- Hangs a hydraulic cylinder between two lugs of a grapple's column.
- All positions run along the pin from the outer face of the first lug.
- First lug: 0 to 25 mm. Cylinder eye: 27 to 77 mm, with a hardened bush 20 mm long at each end and a grease nipple of its own that feeds the gap between them. Second lug: 79 to 104 mm. A collar welded to it: 104 to 132 mm. Every bore is 45 mm.
- The collar has a cross hole for an M10 × 30 screw at 121 mm; the screw's head seats 31 mm from the axis. This screw alone must stop the pin from sliding out and from turning.
- The pin goes in from the first lug's side only.
- Load: 191 kN from the cylinder, which swings about 8°.
- Scrap dust and rain; 750 a year.

Since the pin enters from one side, a head of 56 × 14 mm stops it on the first lug, and the cross screw does the rest at the far end. I turn it from 42CrMo4, then induction harden the shank from the head to 104 mm only, so that the end with the tapped hole stays soft, and grind it.

The shank is 44.75 mm. Each eye bush passes 95.5 kN to a lug 24.5 mm away, middle to middle: 2.3 kNm, or 266 MPa.

At 121 mm the pin is tapped M10 across, 24 mm deep, from a flat spot 20 mm off the axis. The screw gets 19 mm of thread. The hole lies beyond the second lug, so it weakens no loaded section. The pin is 134 mm long under its head and shows 2 mm past the collar. A groove 2 mm wide under the head, 44 mm across, lets the grinding wheel run out.

The model, in build123d:

```python
"""Top pin; z = 0 is the underside of its head, on the first lug's outer face. The shank runs down from there, so 121 mm along the pin is z = -121."""

from build123d import *

PLAY = 0.25  # pins in their bushes and lugs
EYE_BUSH = (45, 55, 20)
TOP_PIN_HEAD = (56, 14)
TOP_PIN_LENGTH = 134
TOP_PIN_RELIEF = (44, -2, 0)  # for the grinding wheel
TOP_PIN_HOLE, TOP_PIN_SPOT = 121, 20  # the cross screw: from under the head, and its spot face from the axis


def outline(points, plane=Plane.XY):
    """A polygon; a third number rounds that corner."""
    with BuildSketch(plane, mode=Mode.PRIVATE) as sketch:
        corners = [p[:2] for p in points]
        turning = sum(a[0] * b[1] - a[1] * b[0] for a, b in zip(corners, corners[1:] + corners[:1]))
        Polygon(*(corners if turning > 0 else corners[::-1]), align=None)
        for x, y, radius in (p for p in points if len(p) > 2):
            fillet(sketch.vertices().sort_by_distance((x, y, 0))[0], radius)
    return sketch.sketch


def turned(points):
    """Half a section of (radius, z), to be revolved."""
    return outline(points, Plane.XZ)


def groove(root, z0, z1, to):
    """Between the diameters root and to."""
    return turned([(root / 2, z0), (to / 2, z0), (to / 2, z1), (root / 2, z1)])


def pin_section(d, z0, z1, edge=2):
    return [(0, z0), (d / 2 - edge, z0), (d / 2, z0 + edge), (d / 2, z1 - edge), (d / 2 - edge, z1), (0, z1)]


def drilling(at, along, *steps, mouth=0, point=False):
    """What a stepped hole takes away: steps are (diameter, depth); mouth chamfers its edge; point: each ends in a cone of 118 degrees."""
    first = steps[0][0] / 2
    points = [(0, 0), (first + mouth, 0)] + [(first, mouth)] * bool(mouth)
    for (d, depth), (next_d, _) in zip(steps, [*steps[1:], (0, 0)]):
        points += [(d / 2, depth), (next_d / 2, depth + 0.3 * (d - next_d) * point)]
    with BuildPart(mode=Mode.PRIVATE) as hole:
        revolve(turned(points), Axis.Z)
    return Plane(at, z_dir=along) * hole.part


def tapped(d, pitch, depth):
    """Steps of a blind tapped hole."""
    return (d, depth), (d - pitch, depth + 3 * pitch)


CYLINDER_PIN_D = EYE_BUSH[0] - PLAY
HEADED_PIN = pin_section(CYLINDER_PIN_D, -TOP_PIN_LENGTH, 0)[:3] + [(CYLINDER_PIN_D / 2, 0), (TOP_PIN_HEAD[0] / 2, 0)] + pin_section(TOP_PIN_HEAD[0], 0, TOP_PIN_HEAD[1])[3:]

with BuildPart() as pin:
    revolve(turned(HEADED_PIN), Axis.Z)
    revolve(groove(*TOP_PIN_RELIEF, TOP_PIN_HEAD[0]), Axis.Z, mode=Mode.SUBTRACT)
    add([drilling((TOP_PIN_SPOT, 0, -TOP_PIN_HOLE), (-1, 0, 0), *tapped(10, 1.5, 24)), drilling((TOP_PIN_SPOT, 0, -TOP_PIN_HOLE), (1, 0, 0), (17, 5))], mode=Mode.SUBTRACT)

result = pin.part
```
